Flat things have to sit on round tubes all over this drone's cage: battery trays, the hub's plate and the cargo beam. Please design one piece that, used in pairs round the tube, gives them a seat.

From the tube's axis:
- The tube is 25 mm across.
- The flat seats lie 20.5 mm above and below.
- The mating parts have M5 fixing points 18 mm to either side, across the tube.
- Along the tube, the next clamp begins 10 mm from the saddle's middle.

The hardest place is above the cargo beam, where a snagged sling pulls one pair down with 880 N. Vibration is constant. One aircraft takes 28 pieces, which makes 560 a year.

With 560 a year and a seat at the same distance above and below, the two halves should be identical. Each is a 6061 block, 48 mm long, 10 mm wide and 20.2 mm high, milled from flat bar and drilled in a jig. The 10 mm width leaves 5 mm to the neighbouring clamp.

Each half stops 0.3 mm short of the tube's middle. The 0.6 mm gap lets the bolts grip the tube before the halves touch.

Two 5.5 mm holes take M5 bolts that run through both halves and the part on top, so no threads are needed here. Over the tube 8 mm of metal remain. Even if 880 N met it at a single line, 440 N × 18 mm on 107 mm³ gives 74 MPa, far below yield.

CAD program (FreeCAD, mm):

```python
"""Saddle half."""

import FreeCAD as App
import Part
from FreeCAD import Vector

SPLIT = 0.3  # each half of a tube clamp stops this short of the tube's middle
CLEAR = {3: 3.4, 4: 4.5, 5: 5.5, 6: 6.6}  # clearance holes
TUBE_D = 25
BLOCK_W = 10
SADDLE_L, SADDLE_H, SADDLE_BOLT = 48, 20.5, 18
d = TUBE_D
length = SADDLE_L
height = SADDLE_H
bolt = SADDLE_BOLT
hole = CLEAR[5]

part = Part.makeBox(BLOCK_W, length, height - SPLIT, Vector(-BLOCK_W / 2, -length / 2, SPLIT))
part = part.makeFillet(1, [e for e in part.Edges if e.BoundBox.XLength > BLOCK_W / 2])

tube = Part.makeCylinder(d / 2, 2 * BLOCK_W, Vector(-BLOCK_W, 0, 0), Vector(1, 0, 0))
part = part.cut(tube)
for y in (bolt, -bolt):
    part = part.cut(Part.makeCylinder(hole / 2, height + 1, Vector(0, y, 0)))

result = part
Part.show(result)
```
